- Locks the two telescoping carbon tubes of a drone's landing leg. Datum: the lower end of the upper tube, on the leg's axis.
- Upper tube: 30 mm outside, 28.1 mm bore, above the datum.
- Lower tube: 28 mm outside. It passes the datum and continues 42 mm inside the upper tube.
- In a hard landing the leg is pushed together with 250 N and bent with 26 N m at the datum. The nested tubes carry the bending.
- The skid's load acts 40 mm ahead of the splayed leg, so the same landing twists the lower tube about the leg's axis with 5 N m. Only the clamp keeps it from turning in the upper tube.
- The lower tube must come out for replacement with one hand tool, without damage to either tube.
- Mud, rain and grit.
- 100 a year.

Drilling the tubes here would weaken them where they are bent, so the joint grips by friction. One block of 6061-T6, milled in outline and bored from one side, has a 30.05 mm bore above and a 28.05 mm bore below. The step between them rests against the end of the upper tube. The push of 250 N then goes straight into that tube, and only the lower grip has to hold it by friction. The twist has to be held by friction in both grips.

An M4 screw drawn to 1.5 kN presses the lower tube from two sides: 2 x 0.15 x 1,500 = 450 N. The twist asks for 5,000 / 14 = 357 N round the tube, and together with the push for √(250² + 357²) = 436 N. That is only just covered, but the sum is on the low side: the uncut back of the ring pulls too, and presses the tube harder than the screw alone. A second screw, drawn as tight, closes the upper bore, where the twist asks for 5,000 / 15 = 333 N. They sit 15 mm apart in a 16 mm wide lug, and a 1.6 mm slit lets it close.

The body is 40 mm across and 30 mm high, so each tube has 15 mm of grip. Fillets of 6.5 mm lead the lug into the ring without a sharp corner.

The part in build123d (millimetres):

```python
"""Leg clamp."""

from build123d import *

CLEAR = {3: 3.4, 4: 4.5, 5: 5.5, 6: 6.6}
STRUT_D = 30
SHIN_D = 28
CLAMP_D, CLAMP_H, CLAMP_LUG, CLAMP_LUG_W, CLAMP_SLIT, CLAMP_SCREW = 40, 30, 32, 16, 1.6, (26, 7.5)
CLAMP_FILLET = 6.5
CLAMP_BORES = (STRUT_D + 0.05, SHIN_D + 0.05)
CLAMP_DIMPLE = (5, 2)
ADD = Mode.ADD
CUT = Mode.SUBTRACT
LOW = (Align.CENTER, Align.CENTER, Align.MIN)
UP = (0, 0, 1)
AFT = (0, 1, 0)


def facing(point, direction):
    """A place whose z axis points along direction."""
    return Location(Plane(point, z_dir=direction))


def block(x0, x1, y0, y1, z0, z1, mode=ADD):
    with Locations(((x0 + x1) / 2, (y0 + y1) / 2, (z0 + z1) / 2)):
        Box(abs(x1 - x0), abs(y1 - y0), abs(z1 - z0), mode=mode)


def rods(d, points, direction, length, mode=ADD):
    with Locations(*[facing(p, direction) for p in points]):
        Cylinder(d / 2, length, align=LOW, mode=mode)


def pins(d, points, z0, z1, mode=ADD):
    rods(d, [(x, y, z0) for x, y in points], UP, z1 - z0, mode)


def clamp_outline():
    with BuildSketch() as outline:
        Circle(CLAMP_D / 2)
        Rectangle(CLAMP_LUG, CLAMP_LUG_W, align=(Align.MIN, Align.CENTER))
        fillet(outline.vertices().group_by(Axis.X)[-1], 2)
        fillet(outline.vertices().filter_by(lambda v: 10 < v.X < CLAMP_D / 2), CLAMP_FILLET)
    return outline.sketch


CLAMP_SCREWS = [(CLAMP_SCREW[0], -CLAMP_LUG_W / 2, z) for z in (CLAMP_SCREW[1], -CLAMP_SCREW[1])]

with BuildPart() as clamp:
    extrude(clamp_outline(), amount=CLAMP_H / 2, both=True)
    pins(CLAMP_BORES[0], [(0, 0)], 0, CLAMP_H / 2, CUT)
    pins(CLAMP_BORES[1], [(0, 0)], -CLAMP_H / 2, 0, CUT)
    block(0, CLAMP_LUG, -CLAMP_SLIT / 2, CLAMP_SLIT / 2, -CLAMP_H, CLAMP_H, CUT)
    rods(4, CLAMP_SCREWS, AFT, CLAMP_LUG_W, CUT)
    rods(CLEAR[4], CLAMP_SCREWS, AFT, CLAMP_LUG_W / 2, CUT)
    for end in (1, -1):
        rods(CLAMP_DIMPLE[0], [(0, end * CLAMP_D / 2, 0)], (0, -end, 0), CLAMP_DIMPLE[1], CUT)

result = clamp.part
```
